- The middle panel of a low-floor bus's saloon.
- Datum: the front cross member's middle, x rearward, y toward the door side. The frame's top lies 20 below floor level.
- Cross members 80 wide, their corners rounded by 16, at x 0 and 1,240 are shared with the next panels. Bearers 40 wide run at y -400, 60 and 540; sills begin at y ±1,005, walls and seat posts at ±1,043 or beyond. A lug of the ramp's hinge stands at x 491 to 506 from y 1,035.
- A ramp's well takes x up to 493 from y 57 to the door.
- Bow feet stand at x 730 to 850, outside y ±1,005, up to floor level.
- Bars 80 wide run at y -750, -490, 670 and 930. M12 bolts reach them at x 415, 585 and 945 on the first two, 775 and 945 on the others. They hold down feet 8 thick, which reach 25 past each bolt's middle.
- Two poles' feet are screwed down at (690 ±30, 700) and (890 ±30, -140).
- A wheelchair's wheel presses with 1 kN.
- Wet shoes. 50 a year.

Frame and floor level leave exactly 20, and plywood of that thickness needs no further frame. The longest free span is 440, between the bearers at y 60 and 540. A wheel of 1 kN bends it by 110 N m, which over a strip 200 wide is about 9 MPa in the 19 of wood under the non-slip face, well within plywood's strength. At the free edge of the ramp's well only half that strip helps, which makes about 18 MPa, still under half of birch plywood's strength.

I rout the panel in one setting: 1,238 x 2,060, so it comes from one 1,250 x 2,500 sheet. Each end stops 1 mm short of the cross member's middle. That leaves 39 over the tube, 23 of it on the flat between the rounded corners, and a 2 mm joint for sealant.

The ramp's well is a large corner cut-out, open to the front and the door. Notches at the bow feet leave 8 along the bus and 4 across. The ten bolt holes are 18, which leaves an M12 3 all round: bars welded into a frame of this size can stand 2 or 3 off, and a hole of 14 would leave only 1. With a bolt 3 off, the foot above still laps its hole by 13. The bolts clamp down to the frame, so the wood carries no pull. Pilot holes of 3.5 mark the poles' places.

A coat of paint alone won't do on this floor: wet shoes slip on it and wear it through, and water creeps in at the plywood's edges and holes. So I cut the panel from waterproof birch plywood with a gritted non-slip face of at most 1, 20 thick in all, and seal every cut edge and hole with two coats of edge paint before it is laid. The poles' screws cut through that paint, so they are driven in with sealant.

The part in build123d (millimetres):

```python
"""Middle floor. x counts from the bus's nose, so the brief's datum lies at x 2880; z = 0 is the panel's underside, on the frame's top."""

import math
from build123d import *

def rect(u0, u1, v0, v1, radius=0):
    return [(u0, v0, radius), (u1, v0, radius), (u1, v1, radius), (u0, v1, radius)]


def grid(us, vs):
    return [(u, v) for u in us for v in vs]


FLOOR = 340
CAB_END, BAY = 2170, 1500
DOOR_END, SALOON_END = CAB_END + BAY, CAB_END + 2 * BAY
DOOR_MID = CAB_END + BAY / 2
ROOF_EDGE = 700
FRAME_TOP = 320
SILL_IN = 1005
CROSS_FIRST, CROSS_PITCH = 1640, 1240
CROSS_X = [CROSS_FIRST + k * CROSS_PITCH for k in range(4)]
FOOT_PLATE = (120, 93, 20)
RAMP = (900, 1000, 10)
RAMP_HINGE = (1055, 335)
FLOOR_HALF = 1030
FLOOR_JOINTS = (1682, CROSS_X[1], CROSS_X[2], 5036)
RAMP_WELL = (DOOR_MID - RAMP[0] / 2 - 3, DOOR_MID + RAMP[0] / 2 + 3, RAMP_HINGE[0] - RAMP[1] + 2)
POLE_AISLE = 140
POLE_SCREWS = [(-30, 0), (30, 0)]
PURLIN_POLES = (60, 700, 1360)
BACKREST, PARTITION = (3380, -620), (3740, 800)
STAND_BOLTS = grid((-85, 85), (-130, 130))
BOLT_HOLE = 18  # leaves an M12 3 all round, as the welded bars below can stand that far off
TIE_DOWN_X, TIE_DOWN_SPAN = (2225, 3825), (580, 260)  # the wheelchair's front and rear tie-downs, and how far apart each pair stands; the front pair lies off this panel
PLAN = Plane.XY
ADD = Mode.ADD
CUT = Mode.SUBTRACT


def outline(points, grow=0):
    """A face through the corners (u, v) or (u, v, radius), offset outward by grow."""
    spots = [Vector(p[0], p[1]) for p in points]
    hand = math.copysign(1, sum(a.cross(b).Z for a, b in zip(spots, spots[1:] + spots[:1])))
    corners = []
    for k, here in enumerate(spots):
        come, go = (here - spots[k - 1]).normalized(), (spots[(k + 1) % len(spots)] - here).normalized()
        turn = math.atan2(come.cross(go).Z, come.dot(go))
        outward = (Vector(come.Y, -come.X) + Vector(go.Y, -go.X)).normalized() * hand
        convex = math.copysign(1, turn * hand)
        tip = here + outward * (grow / math.cos(turn / 2))
        radius = max(points[k][2] + grow * convex, 0.5) if len(points[k]) > 2 and points[k][2] else 0
        leg = radius * abs(math.tan(turn / 2))
        corners.append((tip - come * leg, tip - outward * (convex * radius * (1 / math.cos(turn / 2) - 1)), tip + go * leg))
    edges = []
    for (start, middle, end), following in zip(corners, corners[1:] + corners[:1]):
        if (end - start).length > 1e-6:
            edges.append(Edge.make_three_point_arc(start, middle, end))
        if (following[0] - end).length > 1e-6:
            edges.append(Edge.make_line(end, following[0]))
    return Face(Wire(edges))


def pad(plane, points, start, end, mode=ADD, grow=0):
    """Extrudes an outline on a plane from start to end along its normal."""
    extrude(plane.offset(start) * outline(points, grow), amount=end - start, dir=plane.z_dir, mode=mode)


def rounds(plane, spots, diameter, start, end, mode=ADD):
    """Extrudes a circle at each spot (u, v) of a plane."""
    discs = [plane.offset(start) * Pos(u, v) * Face(Wire.make_circle(diameter / 2)) for u, v in spots]
    extrude(discs, amount=end - start, dir=plane.z_dir, mode=mode)


def holes(plane, spots, diameter, start, end):
    rounds(plane, spots, diameter, start, end, CUT)


def plate(points, thickness, drilled=None, windows=()):
    """A flat piece on z = 0; drilled maps a diameter to its spots."""
    with BuildPart() as part:
        pad(PLAN, points, 0, thickness)
        for window in windows:
            pad(PLAN, window, 0, thickness, CUT)
        for diameter, spots in (drilled or {}).items():
            holes(PLAN, spots, diameter, 0, thickness)
    return part.part


BOW_X = (CAB_END, DOOR_END, SALOON_END)
DOOR_POLES = [(CAB_END + 40 + PURLIN_POLES[k], ROOF_EDGE) for k in (0, 2)]
AISLE_POLES = [(DOOR_END + 40 + PURLIN_POLES[k], -POLE_AISLE) for k in (0, 1)]
POLE_FEET = DOOR_POLES + AISLE_POLES
FLOOR_BOLTS = [(x + u, y + v) for x, y in (BACKREST, PARTITION) for u, v in STAND_BOLTS]
TIE_DOWNS = [(x, BACKREST[1] + s * span / 2) for x, span in zip(TIE_DOWN_X, TIE_DOWN_SPAN) for s in (-1, 1)]
k = 1

x0, x1, y = RAMP_WELL
spots = [(x + u, y + v) for x, y in POLE_FEET for u, v in POLE_SCREWS]
feet = [rect(x - FOOT_PLATE[0] / 2 - 8, x + FOOT_PLATE[0] / 2 + 8, *sorted((s * (SILL_IN - 4), s * 1200)), 6) for x in BOW_X[:2] for s in (-1, 1)]

# The thickness includes the gritted non-slip face, which lies on top
result = plate(rect(FLOOR_JOINTS[k] + 1, FLOOR_JOINTS[k + 1] - 1, -FLOOR_HALF, FLOOR_HALF, 6), FLOOR - FRAME_TOP, {3.5: spots, BOLT_HOLE: FLOOR_BOLTS + TIE_DOWNS}, [rect(x0, x1, y, 1200, 6), *feet])
```
